A robot's control cabinet is 487 mm long and 250 deep. This piece forms its front and the end wall next to the lifting column. Another piece forms the other two walls; floor and roof are separate. Heights are from the cabinet's bottom edge, lengths from its far end. The roof rests on the walls at 498.

- **Door:** a flat panel of 428 × 454, flush with the front, centred 244 along and 249 high. A push tab 56 high stands out 12 from its far edge.
- **Hinges:** behind the column-side end wall. Their M5 screws enter through that wall, 14 behind the front face, at heights 99, 121, 389 and 411. The door's gap above and below is set here.
- **Cable gland M16:** same wall, 430 high, 78 behind the front face.

The cabinet must meet IP32: a 2.5 mm probe may not enter. It holds a control box that stands on the floor, so this piece carries little but the door. 200 a year.

Front and end wall come from one sheet with a single fold, which saves a welded corner on the side people see. It is 2 mm DC01, laser-cut and folded with an inside radius of 2, then welded to its neighbours and powder-coated.

The door opening follows the panel and its tab with 2.2 mm along every edge, but 1.7 above and below the tab. Both are under the 2.5 probe and still leave room for coating and hinge play. The panel's corners are rounded by 1. The same radius in the opening would miss IP3X: it leaves 3.1 across the diagonal, and a rod of 2.9 gets in. So the opening's four corners and the two at the tab's end are rounded by 3.2, which keeps the gap there within 2.2. The two inner corners, where the tab meets the panel, set the 1.7. With 2.2 above and below the tab they would pass 2.58 when bare and 2.46 under 0.06 of powder, but a door that sits 0.1 too high or low would open one of them to 2.52. So the opening is 59.4 high round the tab, not 60.4, and these corners pass only 2.33, even when bare. Lip seals behind it can deal with dripping water.

What remains is a frame about 20 mm wide above and below and 27 to 28 at the sides, narrowing to 16 at the tab. It is slender, but floor, roof and the other walls brace it on every side. The hinge holes are 6 mm for M5 screws, so the door can be shifted by half a millimetre, up or down to even its gap and in or out to lie flush. The gaps at its sides are set where the hinges are welded to the door. The gland's hole is 16.2. The end wall is 248 deep and meets the back wall's inner face.

The part in build123d (millimetres):

```python
"""Control front. The origin is on the floor under the lifting column's axis, with z up: the cabinet's bottom edge is at z = 130, its far end at x = -694, its front face at y = -125."""

from collections import namedtuple
from types import SimpleNamespace as Sizes
from build123d import *

CLEAR = {2.5: 2.9, 3: 3.4, 4: 4.5, 5: 5.5, 6: 6.6, 8: 9, 10: 11}  # ISO 273
CUT = Mode.SUBTRACT
ALONG_X, FRONT = Rot(0, 90, 0), Rot(90, 0, 0)  # turn z to +x, and to -y
STANDING = (Align.CENTER, Align.CENTER, Align.MIN)


def rod(d, z0, z1, at=Pos(), mode=Mode.ADD):
    with Locations(at * Pos(0, 0, z0)):
        Cylinder(d / 2, z1 - z0, align=STANDING, mode=mode)


def pad(w, h, z0, z1, at=Pos(), r=0, mode=Mode.ADD, draft=0):
    """A rectangle with corner radius r, extruded from z0 to z1."""
    with BuildSketch() as shape:
        RectangleRounded(w, h, r) if r else Rectangle(w, h)
    extrude(at * Pos(0, 0, z0) * shape.sketch, z1 - z0, taper=draft, mode=mode)


def shifted(places, z):
    return [at * Pos(0, 0, z) for at in places]


DECK_Z = 130
Fold = namedtuple("Fold", "path t radius z0 z1")
SHEET = 2


def folded(fold):
    """The bent sheet, before its openings."""
    points = [Vector(p) for p in fold.path]
    inward = [Vector(0, 0, 1).cross(b - a).normalized() * fold.t for a, b in zip(points, points[1:])]
    inner = [p + a + b for p, a, b in zip(points, [Vector(), *inward], [*inward, Vector()])]
    with BuildSketch() as shape:
        with BuildLine():
            FilletPolyline(*points, radius=fold.radius + fold.t)
            FilletPolyline(*inner, radius=fold.radius)
            Line(points[0], inner[0])
            Line(points[-1], inner[-1])
        make_face()
    extrude(Pos(0, 0, fold.z0) * shape.sketch, fold.z1 - fold.z0, dir=(0, 0, 1))


def pierce(places, d, t=SHEET):
    for at in places:
        rod(d, -t - 0.5, 0.5, at, CUT)


Cabinet = namedtuple("Cabinet", "x0 x1 half top bolts duct")
CONTROL = Cabinet(-694, -207, 125, 630, ((-625, -285), 70), -245)


def front_fold(c):
    return Fold([(c.x0, -c.half), (c.x1, -c.half), (c.x1, c.half - SHEET)], SHEET, SHEET, DECK_Z, c.top - SHEET)


def on_front(c, x, z):
    return Pos(x, -c.half, z) * FRONT


DOOR = Sizes(x=-450, z=379, w=428, h=454, gap=2.2, tab_gap=1.7, tab=(12, 56), pivot=(10, 8), hinges=(240, 530))  # its gaps keep out the 2.5 probe of IP3X
DOOR_AT = on_front(CONTROL, DOOR.x, DOOR.z)
DOOR_PIVOT = Pos(DOOR.x + DOOR.w / 2 + DOOR.gap - DOOR.pivot[0], DOOR.pivot[1] - CONTROL.half)
HINGES, HINGE_REACH = [DOOR_PIVOT * Pos(0, 0, z) for z in DOOR.hinges], CONTROL.x1 - SHEET - DOOR_PIVOT.position.X
HINGE_SCREWS = [Pos(HINGE_REACH, 6, side * 11) * ALONG_X for side in (-1, 1)]
SIDE_GLAND = Pos(CONTROL.x1, -47, 560) * ALONG_X
GLAND_HOLE = 16.2


def door_shape(grow, beside_tab, z0, z1, at=Pos(), mode=Mode.ADD):
    """The door, grown all round, but by beside_tab above and below its tab. Its own corners are rounded by 1, and the radius grows with it."""
    pad(DOOR.w + 2 * grow, DOOR.h + 2 * grow, z0, z1, at, 1 + grow, mode)
    pad(2 * (DOOR.tab[0] + grow), DOOR.tab[1] + 2 * beside_tab, z0, z1, at * Pos(-DOOR.w / 2, 0), 1 + grow, mode)


with BuildPart() as wall:
    folded(front_fold(CONTROL))
    door_shape(DOOR.gap, DOOR.tab_gap, -SHEET, 0, DOOR_AT, CUT)
    pierce([SIDE_GLAND], GLAND_HOLE)
    pierce([at * screw for at in HINGES for screw in shifted(HINGE_SCREWS, SHEET)], CLEAR[5] + 0.5)

result = wall.part
```
